A spray nozzle hangs under each rotor of a drone, on a short rod that also shields its hose. Design the rod; 18,000 a year.

Heights are from the arm's centreline, down the rotor's axis. At the top a rubber root has a 16.1 mm socket from −64 up to its floor at −44, and is bonded on. At the bottom the nozzle's union nut, M16 × 1, takes the rod's last 10 mm and draws the nozzle against its end at −136. The nozzle has an 11 mm spigot that stands 14 mm up inside the rod, and a 6 mm hose runs down the rod into it.

The nozzle weighs 28 g. Crops and careless hands knock it, and the rubber gives way first. Crop chemicals wet the rod all day.

Both ends ask for a 16 mm outside and at least 11 mm inside, so this is a length of standard tube, 16 by 1.5 mm, sawn to 92 mm. The 13 mm bore clears the spigot by 1 mm all round.

The wall is settled by the thread. M16 × 1 leaves a root of about 14.8 mm, so 0.9 mm of metal remains over the bore. With a 1 mm wall only 0.4 mm would remain.

I choose 6061-T6 because it takes a clean thread and can be anodised against the chemicals. A moulded plastic rod would need draft, and so a changing diameter in the socket. The rod has no cross holes: the bond holds its top and the nut its bottom, and the hose meets no edge on its way.

The model, in FreeCAD:

```python
"""Nozzle rod."""

import FreeCAD as App
import Part
from FreeCAD import Vector

ROD_D, ROD_WALL, ROD_TOP, ROD_BOTTOM = 16, 1.5, -44, -136

base = Vector(0, 0, ROD_BOTTOM)
length = ROD_TOP - ROD_BOTTOM

rod = Part.makeCylinder(ROD_D / 2, length, base)
bore = Part.makeCylinder(ROD_D / 2 - ROD_WALL, length, base)

result = rod.cut(bore)
Part.show(result)
```
